- Covers the front edge of a bookcase's side panel and carries a decorative bead up it and round the upper corner.
- The panel is 18 mm thick and 1,272 mm high. Its front edge has a full-height groove, 6.2 wide and 4.5 deep, centred 9.15 mm from the inner face.
- A cap lies along the panel's upper edge and butts against the rear of this part. Its body is 18.3 wide and 15 high, with a rounded bead 11 wide and 3 high on top. Its tongue, 6 wide, fills the panel's top groove down to 4 mm below the edge, right to the front.
- Shelves slide out past the inner face with only 1 mm of play, so nothing may project there.
- Hands and books knock it daily.
- Left and right sides both need one: 1,000 a year, preferably a single item.

Solid teak takes a moulded bead and knocks, where a veneered edge would show its core. The strip is sawn, then routed from both faces.

The bead continues the cap's: 11 mm wide, 3 mm proud, with edges rounded to 3 mm. Behind it lies 15 mm of wood. That makes 18 mm in all, enough to hold the 15 mm corner radius in one piece. The body behind follows with a 12 mm radius, so the bead keeps its height round the bend. The lower end is rounded to 6 mm.

The body is 18.3 mm wide. With the groove centred at 9.15 mm, it sits flush inside and 0.3 mm proud outside, ready for sanding level. The section is symmetrical, so one piece serves both sides.

The tongue is 6 mm wide and 4 mm long, leaving 0.5 mm for glue. It stops at 1,267.5 mm, just under the cap's tongue.

The model, in CadQuery:

```python
"""Side lipping."""

import math

import cadquery as cq

HEIGHT = 1440
LEG_H = 150
BOARD = 18  # teak-faced plywood, bought calibrated within 0.2
CASE_H = HEIGHT - LEG_H
BEAD_W, BEAD_H, CORNER_R = 11, 3, 15  # the bead's edges are rounded by its height
BEAD_END_R = 6  # the bead is rounded off at its lower end
MOULDING = 15  # solid wood behind the bead
SHOULDER_Z = CASE_H - BEAD_H
SIDE_H = SHOULDER_Z - MOULDING
TONGUE = 6
STUB, STUB_GROOVE = 4, 4.5  # length of the tongue, and depth of the panel's groove for it
FLUSH = 0.3  # lippings and caps go on so much proud of their panels, and are then sanded level
MOULDING_W = BOARD + FLUSH  # side lippings and caps go on flush inside; their outside is drawn unsanded
CUTTER_R = 6  # left where the tongue stops

bead = (
    cq.Workplane("XY")
    .box(BEAD_W, MOULDING + BEAD_H, CASE_H, centered=(True, False, False))
    .translate((0, -BEAD_H, 0))
    .edges("|X and <Y and >Z")
    .fillet(CORNER_R)
)
bead = bead.faces("<X or >X").edges("not (>Y or <Z)").fillet(BEAD_H)

body = (
    cq.Workplane("XY")
    .box(MOULDING_W, MOULDING, SHOULDER_Z, centered=(True, False, False))
    .edges("|X and <Y and >Z")
    .fillet(CORNER_R - BEAD_H)
)

# rounded lower end
arc_mid = BEAD_END_R * (1 - math.sqrt(0.5))
lower_end = (
    cq.Workplane("YZ")
    .moveTo(-BEAD_H, 0)
    .lineTo(BEAD_END_R - BEAD_H, 0)
    .threePointArc((arc_mid - BEAD_H, arc_mid), (-BEAD_H, BEAD_END_R))
    .close()
    .extrude(MOULDING_W / 2, both=True)
)

# the tongue stops under that of the cap
tongue_top = SIDE_H - STUB_GROOVE


def runout_z(depth):
    """Height of the cutter's arc at a distance from the tongue's root."""
    return tongue_top - math.sqrt(CUTTER_R**2 - (CUTTER_R - depth) ** 2)


tongue = (
    cq.Workplane("YZ")
    .moveTo(MOULDING, 0)
    .lineTo(MOULDING + STUB, 0)
    .lineTo(MOULDING + STUB, runout_z(STUB))
    .threePointArc((MOULDING + STUB / 2, runout_z(STUB / 2)), (MOULDING, tongue_top))
    .close()
    .extrude(TONGUE / 2, both=True)
)

result = bead.union(body).cut(lower_end).union(tongue)
```
